A serving robot carries dishes on three of these, so 300 are needed a year. Each lies on a metal carrier between two posts and should hide it from the side. Heights are from the carrier's top.

- Carrier: 4 mm thick, a ring of radius 165 to 205 with a beam 68 mm wide and 455 mm long across it, which reaches past the ring to 0.5 mm from each post. M3 threads at radius 185, at 35, 145, 215 and 325 degrees from the front.
- Posts: 30 x 60 mm, centred 243 mm to each side, long side from front to back.
- A loose rubber mat, 434 mm across and 1.5 mm thick, lies inside. It must lie flat.
- Load: 5 kg of dishes, spread over the mat.
- A spilt 0.4 litre drink must stay in while the robot stands level.
- Wiped with detergent many times a day.
- Keep within radius 250.

The carrier takes the load, so the tray is a skin: ABS, vacuum formed over one cheap tool. The 3 mm sheet thins to about 2.6, and its floor bridges at most 131 mm between beam and ring.

On the mat, 0.4 litre stands 2.7 mm deep. The rim rises 7.9 mm above the floor, or 6.4 above the mat. It then turns outward and down to 6.5 mm below the carrier's top, which hides the 4 mm plate and stiffens the edge. The outside radius is 235, with 4 degrees of draft on the side.

After forming, two notches, 64 mm wide along the rim and 8.5 mm deep, are routed for the posts. They begin 226.5 mm from the middle, where the rim has almost reached its full height, so they don't let the drink out. Four countersunk holes sink the M3 heads, and the mat lies flat over them. A spilt drink stands over these holes and would seep past bare screws, so each head is bedded in neutral-cure silicone when the tray is screwed down. What squeezes out is wiped off level with the floor, and cures before the mat goes in.

The part in build123d (millimetres):

```python
"""Tray, drawn with the rim's top at z = 0, which is 10.5 above the carrier's top; the front is toward -y."""

import math
from build123d import *

BASE_R = 280
COVER_DRAFT = 4
POST_X = 243
PROFILE = (30, 60)
TRAY_R = 235
TRAY_H = 17
TRAY_WALL = 2.6
TRAY_SEAT = 10.5
TRAY_RIM_R = 223.5
TRAY_SCREW_R, TRAY_SCREW_ANGLES = 185, (35, 145, 215, 325)
CLEAR = {3: 3.4, 4: 4.5, 5: 5.5, 6: 6.6, 8: 9, 10: 11}
SUNK_HEAD = {3: 6.72, 4: 8.96}


def round_base(angle, radius):
    return radius * math.sin(math.radians(angle)), -radius * math.cos(math.radians(angle))


def outline(*corners):
    """A face through corners (x, y) or (x, y, radius)."""
    points = [c[:2] for c in corners]
    turn = sum(a[0] * b[1] - a[1] * b[0] for a, b in zip(points, points[1:] + points[:1]))
    with BuildSketch() as face:
        Polygon(*(points if turn > 0 else points[::-1]), align=None)
        for x, y, *radius in corners:
            if radius:
                fillet(face.vertices().sort_by_distance((x, y, 0))[0], radius[0])
    return face.sketch


def formed(tool, wall, z0, z1):
    """The section of a sheet drawn over a round tool, trimmed to z0 and z1."""
    with BuildSketch() as section:
        add(tool)
        offset(amount=wall)
        add(tool, mode=Mode.SUBTRACT)
        with Locations((0, z0)):
            Rectangle(2 * BASE_R, z1 - z0, align=Align.MIN, mode=Mode.INTERSECT)
    return Plane.XZ * section.sketch


TRAY_SCREWS = [round_base(a, TRAY_SCREW_R) for a in TRAY_SCREW_ANGLES]
TRAY_FLOOR = TRAY_WALL - TRAY_SEAT


def tray_tool():
    side = lambda z: TRAY_R - TRAY_WALL - math.tan(math.radians(COVER_DRAFT)) * (z + TRAY_H)
    return outline((-20, -TRAY_SEAT), (TRAY_RIM_R, -TRAY_SEAT, 5.5), (TRAY_RIM_R + 1.5, -TRAY_WALL, 3), (side(-TRAY_WALL), -TRAY_WALL, 3), (side(-35), -35), (-20, -35))


def tray_notches():
    with BuildSketch() as notches:
        with Locations((POST_X, 0), (-POST_X, 0)):
            RectangleRounded(PROFILE[0] + 3, PROFILE[1] + 4, 3.5)
    return notches.sketch


with BuildPart() as tray:
    revolve(formed(tray_tool(), TRAY_WALL, -TRAY_H, 1), Axis.Z)
    extrude(tray_notches(), -TRAY_H, mode=Mode.SUBTRACT)
    with Locations(*[(x, y, TRAY_FLOOR) for x, y in TRAY_SCREWS]):
        CounterSinkHole(CLEAR[3] / 2, SUNK_HEAD[3] / 2, 5, 90)      # the heads are bedded in silicone, which keeps spilt drink in

result = tray.part
```
